A 12 mm steel plate, 540 mm wide, hangs a cup frame from a round drum, and it needs stiffening across its width. One such piece stands on the plate in front of the drum and one behind it, just touching the drum's 280 mm outside. The frame's screws pull the plate down 195 mm to each side of the middle, while the drum holds it up near the middle. With the sheet's weight lying to the rear, one stiffener can see 6.3 kN. The screw heads are 18 mm wide and start 18 mm from the drum's tangent line. At the front the plate is cut away for a cup's valve and its hose: a window of 110 x 66 mm starts 13 mm ahead of the tangent line, and a slot 20 mm wide runs from it to the rear, under the middle of the front stiffener. With two per loader, 120 are made a year.

Taken as a beam on supports 390 mm apart, the worst load bends it with 6,300 x 0.39 / 4 = 614 N m. An upright rib is the lightest answer, since the plate below acts as its flange. With 8 mm S235, 55 mm high, and 100 mm of plate counted in, the upper edge sees about 66 MPa. That is the rear rib, which bears this load. At the front the slot leaves the rib without its flange at the middle, and its weld stops at the slot's edges. Alone it has 8 x 55² / 6 = 4,033 mm³, so even the full 614 N m would give 152 MPa, still under the 235 MPa at which S235 yields.

The moment falls towards the screws, so the last 70 mm at each end slope down to 15 mm. The rib is 520 mm long and leaves 10 mm of plate beyond each end for the weld to run round. At 8 mm thick it also leaves 10 mm to the screw heads, enough for a socket.

It is a flat laser-cut piece, the same for front and rear. Two 32 mm holes lie 128 mm from the middle, where the moment is about a third of its peak.

CAD program (build123d, mm):

```python
"""Hub rib, drawn lying flat: x runs across the plate from its middle, y is the height above the plate, and z the thickness, away from the drum."""

from build123d import *

HUB_W = 540
HUB_RIB_T, HUB_RIB_H = 8, 55


def shifted(points, x, y):
    return [(px + x, py + y) for px, py in points]


def ears(at, half):
    """Two points along x, one on each side of a place."""
    return shifted([(-half, 0), (half, 0)], *at)


def holes(d, points):
    """Round holes in the sketch that is open."""
    with Locations(*points):
        Circle(d / 2, mode=Mode.SUBTRACT)


end = HUB_W / 2 - 10
with BuildPart() as part:
    with BuildSketch():
        Polygon((-end, 0), (end, 0), (end, 15), (end - 70, HUB_RIB_H), (70 - end, HUB_RIB_H), (-end, 15), align=None)
        holes(32, ears((0, 26), 128))
    extrude(amount=HUB_RIB_T)

result = part.part
```
